On top of a 60 mm square hollow column, 52 mm clear inside, this piece holds a flanged ball bush that guides a wire lift's upright rod. The bush has a 40 mm body that hangs 104 mm below its flange and a 48 mm square flange, 8 mm thick, with four M5 screws on a 36 mm square. A second column stands 1010 mm away, and both rods must slide freely together. Wires dragged over the raised lift push the rod sideways with about 150 N, 248 mm above the cap. The lift stands in welding dust, and the yearly number is 120.

Two rods on one table bind if their bushes are out of line, and welding moves both columns. So the cap is laser-cut as a 60 mm square of S235 with a smaller opening and welded on, and only then is the 40 mm seat bored and the screw holes tapped.

The side push tips the bush with 150 N x 248 mm = 37 N m. Across the 36 mm screw square that is 1 kN, or about 500 N on each of two M5 screws. A 12 mm plate gives them more than twice their diameter in thread.

The screw holes come within 3 mm of the bore, which is why they are tapped from the same setting. A 0.5 mm chamfer leads the bush in. The corners follow the column's rounding, 8 mm, so the weld runs round evenly.

CAD program (build123d, mm):

```python
"""Column cap."""

from build123d import *

SIDES = (-1, 1)
LEAD_IN = 1
COLUMN = 60
COLUMN_WALL = 4
COLUMN_CAP_T = 12
BUSH_D = 40
BUSH_PITCH = 36


def grid(pitch):
    return [(i * pitch[0] / 2, j * pitch[1] / 2) for i in SIDES for j in SIDES]


with BuildPart() as cap:
    with BuildSketch():
        RectangleRounded(COLUMN, COLUMN, 2 * COLUMN_WALL)
    extrude(amount=COLUMN_CAP_T)
    with Locations((0, 0, COLUMN_CAP_T)):
        CounterSinkHole(BUSH_D / 2, (BUSH_D + LEAD_IN) / 2, counter_sink_angle=90)
        with Locations(grid((BUSH_PITCH, BUSH_PITCH))):
            Hole(5 / 2)

result = cap.part
```
